An elbow joint ends its swing when a lug on its brake disc strikes a glued-on rubber-like pad. This part backs the pad. Datum: the elbow's axis, at the underside of the fixed plate above; x points to the brake.

- Plate: flat steel, reaching x = 102 mm and y = 53.7 mm beside the brake; up to y = 38 mm it runs on to x = 149 mm. Permanent joint.
- Pad: 34 mm long, 14 mm thick, 17 mm high. Its back lies on a vertical plane from (66.5, 29.7) to (90.5, 53.7).
- Lug meets the pad 10.5 to 17 mm below the plate.
- Disc's upper face: 18.5 mm below the plate, turning.
- Brake caliper: fills the space up to y = 27 mm.
- Load: 100 N at the forearm's end, 1,350 mm out, met at 85 mm radius.
- A second one serves the other direction, mirrored about x. 120 a year.

The lever turns a 100 N push into 100 × 1,350 / 85 = 1.6 kN on the pad. It arrives low down, 10 to 17 mm under the plate, so the pad needs backing over nearly its full height.

A solid block of 16 mm S235 plate gives that. It ends 2.5 mm above the turning disc and covers all but the last millimetre of the pad.

The outline is laser-cut. One edge is the 34 mm face at 45° to which the pad is glued. The others run parallel to the plate's edges, out to x = 102 mm, so that steel stands behind the face in the direction of the blow. The inner edge stays at y = 29.7 mm, 2.7 mm clear of the caliper.

Being flat, the block can be turned over for the other direction. One drawing serves both.

The part in FreeCAD (millimetres):

```python
"""Stop block. z = 0 is its lower face, 16 mm below the plate's underside; z points up."""

import math
import FreeCAD as App
import Part
from FreeCAD import Vector

ELBOW_SWING = 135
STOP_R = (68, 102)
STOP_LUG_W = 24
STOP_PAD_T = 14
STOP_BLOCK_END, STOP_BLOCK_T = 102, 16


def sin(degrees):
    return math.sin(math.radians(degrees))


def cos(degrees):
    return math.cos(math.radians(degrees))


def stop_face(r):
    """A point of the face that backs a stop pad, r along the lug at the end of the elbow's swing."""
    angle, off = 180 - ELBOW_SWING, STOP_LUG_W / 2 + STOP_PAD_T
    return Vector(r * cos(angle) + off * sin(angle), r * sin(angle) - off * cos(angle), 0)


near, far = map(stop_face, STOP_R)
corner = Vector(STOP_BLOCK_END, near.y, 0)

# the outer corner is rounded
r = 4
center = Vector(STOP_BLOCK_END - r, far.y - r, 0)
arc_start = center + Vector(r, 0, 0)
arc_mid = center + Vector(r * cos(45), r * sin(45), 0)
arc_end = center + Vector(0, r, 0)

outline = Part.Wire([
    Part.LineSegment(near, corner).toShape(),
    Part.LineSegment(corner, arc_start).toShape(),
    Part.Arc(arc_start, arc_mid, arc_end).toShape(),
    Part.LineSegment(arc_end, far).toShape(),
    Part.LineSegment(far, near).toShape(),
])
block = Part.Face(outline).extrude(Vector(0, 0, STOP_BLOCK_T))

result = block
Part.show(result)
```
